Inside a cutting machine's housing, a power supply (159 x 97 mm, 480 g) and two stepper drivers (118 x 76 mm, 280 g each) must sit above a sliding boom. Four pillars with M4 threads in their tops stand at x ±110, y ±92 mm. From their centre, the supply's M3 threads lie at x ±39, y 49 and take 3 mm of screw at most, from below; the drivers' M3 holes lie at x ±6 and ±118, y -44, with their wires leaving toward -y. A key must reach down to two adjusting screws at x ±114, y 39.7. The boom and its rollers come within 10 mm of the pillar tops between y -60 and 60; the housing leaves x ±127 and y up to 105. Make 200 a year.

About a kilogram of electrics has to bridge 220 mm between pillars, with only 10 mm free underneath in the middle. I use a flat sheet with a lip folded down along the front and back edges, 14 mm deep. The lips stiffen the long span and lie well outside the boom's strip. Folding them down also leaves the drivers' plugs open toward the front.

The supply sets the thickness. A stock M3 x 5 screw through 2 mm of sheet and a 0.4 mm lock washer enters it by 2.6 mm, within the 3 allowed. The drivers are screwed from above into clinch nuts, so nobody has to hold a nut below.

Two 10 mm holes let the key through to the adjusting screws with the tray in place. The folded sheet is 250 x 206 mm, laser-cut from galvanised steel, which needs no further coating.

CAD program (CadQuery, mm):

```python
"""Tray. Bridges the boom and carries supply and drivers; a key reaches the screws of the boom's eccentrics through it. The pillars' centre lies at x = 0, y = 108 here, and the sheet's top face at z = 0"""

import cadquery as cq

CLEAR = {3: 3.4, 4: 4.5, 5: 5.5, 6: 6.6, 8: 9}
CLINCH_HOLE = {3: 4.2, 4: 5.4}
SHAFT_SUNK = 2
CAR_Y = 340
ROLLER_REACH = 20.65
PILLARS = [(x, y) for x in (-110, 110) for y in (16, 200)]
TRAY_W, TRAY_YS, TRAY_T, TRAY_LIP, KEY_HOLE = 250, (5, 211), 2, 14, 10
SUPPLY_AT = (0, 157)
SUPPLY_SCREWS = 78
DRIVER_ATS = [(-62, 64), (62, 64)]
DRIVER_SCREWS = 112
BOOM_Y = 447
BOOM_W = 44
BOOM_CY = BOOM_Y - CAR_Y
BOOM_ROLLER_Y = BOOM_W / 2 - SHAFT_SUNK + ROLLER_REACH
SADDLE_X = 114
BOTH = (-1, 1)


def block(y0, y1, z0, z1, r):
    """A block across the tray's width, its two upper long edges rounded by r."""
    return (
        cq.Workplane("XY", origin=(0, y0, z0))
        .box(TRAY_W, y1 - y0, z1 - z0, centered=(True, False, False))
        .edges("|X and >Z")
        .fillet(r)
    )


BOOM_ROLLERS = [(x * SADDLE_X, BOOM_CY + s * BOOM_ROLLER_Y) for s in BOTH for x in BOTH]
SUPPLY_HOLES = [(SUPPLY_AT[0] + s * SUPPLY_SCREWS / 2, SUPPLY_AT[1]) for s in BOTH]
DRIVER_HOLES = [(x + s * DRIVER_SCREWS / 2, y) for x, y in DRIVER_ATS for s in BOTH]

t = TRAY_T
tray = block(TRAY_YS[0], TRAY_YS[1], -TRAY_LIP, 0, 2 * t).cut(
    block(TRAY_YS[0] + t, TRAY_YS[1] - t, -TRAY_LIP, -t, t)
)
for d, points in ((CLEAR[4], PILLARS), (CLEAR[3], SUPPLY_HOLES), (CLINCH_HOLE[3], DRIVER_HOLES), (KEY_HOLE, BOOM_ROLLERS[2:])):
    tray = tray.cut(cq.Workplane("XY").pushPoints(points).circle(d / 2).extrude(-t))

result = tray
```
